An oval piston of 16.7 x 14.7 mm must not rub on its anodised bore, which measures 16.975 x 14.975, so a ring in its upper groove has to guide it. The groove is 1.3 mm high with a floor of 15.24 x 13.24 mm, and the piston is in one piece, so the ring has to pass over its edge; it slides 4.2 mm a stroke in air at up to 8 bar, next to a greased seal, and takes up to about 170 N along the oval's length when the load on the rod is one-sided. 6,000 a year.

Acetal slides well on an anodised wall and is springy enough to open over the piston's edge, so I mould the ring in it and split it with a 1 mm gap in one long side. The gate lies opposite the split.

The outside is 16.84 x 14.84 mm. That stands 0.07 mm proud of the piston all round and leaves 0.135 mm of play across the coated bore. The wall is 0.8 mm, which fills the groove to its floor, so a side load goes straight through to the piston. The height of 1.2 mm leaves 0.1 mm in the groove.

Pushed lengthwise, the round end bears over 15 x 1.2 mm: 170 / 18 = 9 MPa on average, and that only while one jaw carries the whole load. The ring doesn't seal, so air may pass through the gap.

CAD program (CadQuery, mm):

```python
"""Guide ring."""

import cadquery as cq

BORE_L = 17
BORE_W = 15
RING_T = 0.8                    # the guide ring is the rod's second bearing, when one jaw meets the work first
RING_H = 1.2
RING_PLAY = 0.16                # the moulded ring runs free in the anodised bore
RING_GAP = 1
RING_GLAND = RING_T + RING_PLAY / 2


def oval(inset=0.0):
    """The bore's outline, drawn in by inset all round."""
    return cq.Workplane("XY").slot2D(BORE_L - 2 * inset, BORE_W - 2 * inset)


ring = oval(RING_PLAY / 2).extrude(RING_H).cut(oval(RING_GLAND).extrude(RING_H))
# split, to spring over the piston's lip
ring = ring.cut(
    cq.Workplane("XY").box(RING_GAP, BORE_W, RING_H, centered=(True, False, False))
)

result = ring
```
